- Top, front and rear skin of a bench shaker; flat side plates, 1.5 mm thick, are welded on to make it 320 mm wide.
- Datum in mm: x from the centre, y to the rear, z from the bench. Envelope: y ±175, z 20 to 92.
- It rests on pan ledges at z=89.5, with M4 nuts at (±130,-60) and (±130,115). The pan closes the body behind the inlet's plate and below: its rear wall stands at y=157, and its front edge, which the chin meets, lies at y=-131, z=23.3.
- Four 12 mm posts circle at 5 mm radius about (±95,-39) and (±95,91), inside rubber collars with 32.6 mm necks.
- Mains inlet, 34 x 42, at x=-99, z=51, used from behind.
- A console lies on a 30° front slope starting at y=-132. From x=23, 27 down the slope: display 31.4 x 13 at (-70.5,0); 3.5 mm key pins at (-40.5/-25.5/-10.5/4.5,0); lamps (-43.5,8.5), (-28.5,±8.5); buzzer (41,14); 6 mm shaft (54,0); M3 screws (-82/-18/72,±13.5); M4 earth stud (89,0).
- Spills, ethanol; IP 40. 1,500 yearly.

This skin carries the console but none of the drive's forces, so it can be light sheet. I chose 1.5 mm aluminium 5052, which bends to a 1.5 mm inside radius and can be welded to the side plates. A moulded cover of this width would need a large tool for 1,500 a year.

One strip, 317 mm wide, is laser cut and bent into rear, roof, slope, front and chin. 

- **Post holes:** 32 mm, which squeezes the collars' necks.
- **Roof screws:** 5 mm holes let the housing shift 0.5 mm each way to find the pan's M4 nuts.
- **Rear window:** 100 mm wide and open at the lower edge. Its top at z=76 is 4 mm above the inlet's plate.
- **Under the console:** separate small openings keep the slope mostly whole. Keys, lamps and buzzer get 5 mm holes, and the 6 mm shaft gets 8 mm.

Powder coating protects the outside from spills and ethanol.

The part in OpenSCAD (millimetres):

```openscad
// Housing.

$fn = 96;

WIDTH = 320;
FRONT = -174;
REAR = 174;
HEM = 22;
TOP = 91;
SKIN = 1.5;
BROW = -132;
CHIN = 45;
SLOPE = 30;
PROFILE = [
    [REAR, HEM],
    [REAR, TOP],
    [BROW, TOP],
    [FRONT, TOP - (BROW - FRONT) * tan(SLOPE)],
    [FRONT, CHIN],
    [BROW, HEM]
];
HOUSING_SCREWS = [for (y = [-60, 115], x = [-130, 130]) [x, y]];
M3_CLEAR = 3.4;
M4_CLEAR = 4.5;
ORBIT_Y = 26;
STANDOFFS = [for (y = [-65, 65], x = [-95, 95]) [x, y]];
PASSAGES = [for (p = STANDOFFS) [p[0], p[1] + ORBIT_Y]];
GROMMET = [26, 32, 38];
WALL = 2.5;
DISPLAY = [-70.5, 0];
DISPLAY_CUT = [33, 15];
KEYS = [for (k = [0:3]) [-40.5 + 15 * k, 0]];
LAMPS = [[-43.5, 8.5], [-28.5, 8.5], [-28.5, -8.5]];
BUZZER = [41, 14];
DIAL = [54, 0];
BOARD_SCREWS = [for (x = [-82, -18, 72], y = [-13.5, 13.5]) [x, y]];
HOUSING_STUD = [89, 0];
eps = 0.1;

function unit(v) = v / norm(v);
function left(v) = [-v[1], v[0]];

// An arc of radius r about the centre of a left-hand bend with outer radius R.
function bend(before, corner, after, R, r, steps = 24) =
    let (
        come = unit(corner - before),
        go = unit(after - corner),
        centre = corner + (left(come) + left(go)) * R / (1 + come * go),
        start = atan2(come[1], come[0]) - 90,
        turn = acos(come * go)
    )
    [for (i = [0:steps])
        let (a = start + turn * i / steps)
        centre + r * [cos(a), sin(a)]];

// One face of bent sheet, at depth d below the line through its corners.
function bend_line(points, radius, d = 0) =
    let (
        n = len(points) - 1,
        first = left(unit(points[1] - points[0])),
        last = left(unit(points[n] - points[n - 1]))
    )
    concat(
        [points[0] + d * first],
        [for (i = [1:n - 1])
            each bend(points[i - 1], points[i], points[i + 1], radius, radius - d)],
        [points[n] + d * last]
    );

// The section of bent sheet with inner radius r; the points run anticlockwise along its outer face.
module bent(points, t, r) {
    inner = bend_line(points, r + t, t);
    polygon(concat(
        bend_line(points, r + t),
        [for (i = [len(inner) - 1:-1:0]) inner[i]]
    ));
}

module rod(diameter, low, high, at = [[0, 0]])
    for (p = at)
        translate([p[0], p[1], low])
            cylinder(d = diameter, h = high - low);

module bore(diameter, low, high, at = [[0, 0]])
    rod(diameter, low - eps, high + eps, at);

module on_panel()
    translate([23, BROW, TOP])
        rotate([SLOPE, 0, 0])
            translate([0, -27, WALL])
                children();

// behind the console
module openings() {
    translate([DISPLAY[0], DISPLAY[1], -5])
        linear_extrude(5)
            offset(r = 1)
                square([DISPLAY_CUT[0] - 2, DISPLAY_CUT[1] - 2], center = true);
    rod(5, -5, 0, concat(KEYS, LAMPS, [BUZZER]));
    rod(8, -5, 0, [DIAL]);
    rod(M3_CLEAR, -5, 0, BOARD_SCREWS);
    rod(4, -5, 0, [HOUSING_STUD]);
}

module housing()
    difference() {
        rotate([90, 0, 90])
            linear_extrude(WIDTH - 2 * SKIN, center = true)
                bent(PROFILE, SKIN, SKIN);
        translate([-76 - 100 / 2, REAR - 10 / 2, HEM - eps])
            cube([100, 10, 76 - HEM + eps]);
        bore(GROMMET[1], TOP - SKIN, TOP, PASSAGES);
        bore(M4_CLEAR + 0.5, TOP - SKIN, TOP, HOUSING_SCREWS);
        on_panel() openings();
    }

housing();
```
